- Closes and stiffens the long edge of a flat rail cart's deck.
- The deck's underside lies on its top edge.
- Brackets meet its inner face at 345, 1035, 1320 and 1655 mm each way from mid-length.
- End plates close the cart; their outer faces are 3980 mm apart, and the strip covers their edges.
- A cabinet door swings out beneath it. The door's top edge is 151 mm below the deck's underside.
- The deck's edge brings about 3 kN a metre.
- It is the cart's outermost upright face but for the deck's edge, which stands 10 mm further out; painted, in workshops where loads swing from cranes.
- 240 a year.

A flat bar is enough here: 3980 × 143 × 12 mm, laser-cut from S235, with no holes or bends. Its length takes it over both end plates, so their cut edges don't show at the side.

The cabinet door sets the depth. With 143 mm the strip ends 8 mm above the door's top edge, and the door swings out freely below it.

The longest free span is 690 mm, between brackets. There 3 kN/m gives 3 × 0.69²/8 = 0.18 kN m. The bar's section modulus on edge is 12 × 143²/6 = 40,900 mm³, so the stress is about 4 MPa. The 12 mm thickness is therefore there for knocks from swinging loads, which would dent a thin sheet between the brackets.

The model, in build123d:

```python
"""Side strip, drawn lying flat: x along it from mid-length, y across its depth from the middle. On the cart it stands on edge."""

from functools import cache
from build123d import *

DECK_L = 4000
DECK_T = 15
DECK_HEIGHT = 740
TREAD_R = 175
FLANGE_R = 190
RAIL_Z = FLANGE_R - TREAD_R  # off its track, the cart stands on its wheel flanges
DECK_Z = RAIL_Z + DECK_HEIGHT
UNDER_Z = DECK_Z - DECK_T
RIB_T = 12
OVERHANG = 10
END_Y = DECK_L / 2 - OVERHANG
STRIP_Z = DECK_Z - 158


def flat_bar(width, length, t):
    with BuildPart() as bar:
        with BuildSketch():
            Rectangle(width, length)
        extrude(amount=t)
    return bar.part


@cache
def make_side_strip():
    return flat_bar(2 * END_Y, UNDER_Z - STRIP_Z, RIB_T)


result = make_side_strip()
```
